While carboys are changed in a chemical cabinet, their caps with long dip tubes wait behind the carboys. Two supports like this one hold a pair of tubes level. Positions are y from the cabinet's front and z from the floor.

- It bridges two polypropylene sheets: a rail whose rear face is at y 355, from z 280 to 385, and a panel whose front face is at y 600.
- Tubes: 12.7 mm outside where they rest, running crosswise, axes at y 420 and 540, z 308. They are laid in and lifted out by hand from above.
- Each tube with its cap weighs 2 N. The caps are 82 mm across, and hang just outside one of the two supports.
- Up to four sensor cables, 3 mm thick, cross at y 369, z 306, and must not hang into the sump.
- A spill below can rise to z 296. Tubes and cables must stay out of it.
- Acid drips, 15 to 40 °C.
- 100 a year.

A gloved hand should be able to drop a tube in without looking for a catch, so each tube gets a slot that is open at the top. The slots are 13 mm wide for the 12.7 mm tube. Their round bottoms hold it at z 308, and its underside is then over 5 mm above the highest spill.

The rack is a strip of 10 mm polypropylene, 245 mm long and 40 mm high, welded by its ends to rail and panel. The material stands acid drips and the occasional bath: the strip's lower edge, at z 284, may stand in a spill, but the tubes don't. Their caps do: they reach down to z 267, 29 mm under the highest spill. A cap that has stood in one must be rinsed and dried before it goes back on a carboy. Nearly 18 mm of height is left under each slot, ample for two tubes of 2 N.

Two racks alone don't hold a tube level, though. The cap with its vent filter and coupling weighs 4.8 times as much as the tube. Its centre lies 39 mm outside the outer rack, and the tube's 153 mm inside it: 4.8 x 39 = 187, against 153. So the cap would tip down to the sump floor, and lift the tube's far end out of its slot. The sump floor's designer is therefore asked for a rest under the caps: a strip of 10 mm polypropylene on edge, welded to the floor from y 400 to 560, 30 to 40 mm outside the outer rack. It runs the way the floor falls, so it dams nothing, and is some 9 mm high in front and 12 mm behind. The model doesn't have this rest yet, and the racks mustn't be made before it is settled: without it they don't hold a tube level. Cap and tube together balance (187 - 153) / 5.8 = 6 mm outside the rack, and so between rack and rest. The rest's top must be level, at z 267 to 268 and never lower: 1 mm too low lets the tube rise in the other rack, 260 mm off, by 260 / 40 = 6.5 mm, while 1 mm too high tilts the tube by only 1 mm over its length.

A 16 mm eye near the rail carries the sensor cables. Its lower edge is at z 298, only 2 mm above the highest spill, and a slack cable sags more than that on its way to the next rack, up to 400 mm off. So the cables must be drawn straight and tied up against the eye's top, at z 314, with a polypropylene tie over the strip's upper edge; they then have some 10 mm to spare. Slots, eye and outline are routed in one setup from one side.

CAD program (build123d, mm):

```python
"""Dip tube rack, drawn lying flat: x is the brief's y, y is its z, and the thickness runs along z."""

from build123d import *

WALL = 10
PANEL_Y = 600
SENSOR_RAIL_Y = 345
PFA_D = 12.7
RACK_ROWS = (420, 540)
RACK_Z = 308
TUBE_SLOT, RACK_EYE, RACK_EYE_AT = 13, 16, (369, 306)  # a tube's seat; the racks' hole for the carboy sensors' cables
CUT = Mode.SUBTRACT


def span(x0, x1, y0, y1, radius=0, mode=Mode.ADD):
    """A rectangle by its edges, in the open sketch."""
    with Locations(((x0 + x1) / 2, (y0 + y1) / 2)):
        if radius:
            RectangleRounded(x1 - x0, y1 - y0, radius, mode=mode)
        else:
            Rectangle(x1 - x0, y1 - y0, mode=mode)


def holes(d, points):
    """Round holes in the open sketch."""
    with Locations(*points):
        Circle(d / 2, mode=CUT)


with BuildPart() as rack:
    with BuildSketch():
        span(SENSOR_RAIL_Y + WALL, PANEL_Y, RACK_Z - 24, RACK_Z + 16)
        with Locations(*[(y, RACK_Z + 20 - PFA_D / 2) for y in RACK_ROWS]):
            SlotOverall(40, TUBE_SLOT, rotation=90, mode=CUT)
        holes(RACK_EYE, [RACK_EYE_AT])
    extrude(amount=WALL)

result = rack.part
```
